A model grab swings sideways on this pin. Measure from the middle of the fork, along the pin. The fork is two zinc cheeks, with inner faces at ±1.91 mm and outer faces at ±2.99 mm; their holes can be drilled to suit you. Between them turns a boss 3.45 mm wide with a 1.55 mm bore. One end of the boss holds an O-ring 1.4 x 0.5 in a gland 2.35 mm across, which must be squeezed by about 15% on your part.

The pin must stay fixed in the cheeks, and fixing it must not pull them together, or the boss will jam. Don't rely on a press fit in the thin zinc. The ends show, so keep them within 0.2 mm of the cheeks. The worst load is a 10 N pull across the middle. Make 5,000 a year.

The trap is the fixing: an ordinary rivet would draw the cheeks onto the boss. So this is a shoulder rivet that clamps one cheek only. A 1.5 mm journal runs through the near cheek and the boss and stops with its shoulder against the far cheek's inner face. A thinner tenon, 1 mm before setting, goes on through that cheek and is peened to 1.6 mm in a countersink. The plain end rests on the anvil meanwhile, so the blow bends neither cheek.

The journal gives 0.05 mm of play in the bore and squeezes the O-ring by 15%. A small taper at the shoulder leads it in. Both ends stand 0.1 mm proud.

Taken as a point load between the cheeks' middles, 10 N × 4.9 mm / 4 = 12 N mm, or 37 MPa in the journal. Low-carbon C10C carries that easily and is soft enough to peen. The pin is cold-headed and zinc-plated.

The part in CadQuery (millimetres):

```python
"""Hanger pin."""

from math import pi, radians, tan
import cadquery as cq

DRAFT = 1
PIN_D, PIN_CHAMFER, PIN_PROUD = 1.5, 0.15, 0.1  # pivot pins: shoulder rivets, whose plain end stands on the anvil
NOSE, NOSE_L = 0.08, 0.25  # the shoulder's lead-in
TENON_D, TENON_HOLE = 1, 1.05  # goes through the far ear, and fills its hole once it is peened
PEEN_D = 1.6  # the peened head, in a countersink
DISC_T = 2.2
YOKE_IN = 1.8
YOKE_OUT = 3.1
SWING_Z = 8.3


def slope(angle):
    return tan(radians(angle))


YOKE_THINNING = (SWING_Z - DISC_T) * slope(DRAFT)
HANGER_FORK = (YOKE_IN + YOKE_THINNING, YOKE_OUT - YOKE_THINNING)


def turned_volume(profile):
    """Volume of a profile of (r, z) about the z axis."""
    return abs(sum(pi * (r * r + r * s + s * s) * (b - a) / 3 for (r, a), (s, b) in zip(profile, profile[1:])))


def pivot_pin_profile(fork, peened=True):
    """Radius and height from the plain end to the tenon; z = 0 is the middle of the fork. Shoulder and peened head clamp the far ear."""
    (inner, outer), r, hole, head = fork, PIN_D / 2, TENON_HOLE / 2, PEEN_D / 2
    end = outer + PIN_PROUD
    journal = [(0, -end), (r - PIN_CHAMFER, -end), (r, PIN_CHAMFER - end), (r, inner - NOSE_L), (r - NOSE, inner)]
    tail = [(hole, inner), (hole, outer - head + hole), (head, outer), (head - PIN_CHAMFER, end), (0, end)]
    if not peened:  # the same metal, as a straight tenon with a point
        t = TENON_D / 2
        point = turned_volume([(t, 0), (t - PIN_CHAMFER, PIN_CHAMFER)])
        tip = inner + (turned_volume(tail) - point) / (pi * t**2) + PIN_CHAMFER
        tail = [(t, inner), (t, tip - PIN_CHAMFER), (t - PIN_CHAMFER, tip), (0, tip)]
    return journal + tail


fork = HANGER_FORK
peened = True

pin = (
    cq.Workplane("XZ")
    .polyline(pivot_pin_profile(fork, peened))
    .close()
    .revolve(360, (0, 0, 0), (0, 1, 0))
)

result = pin
```
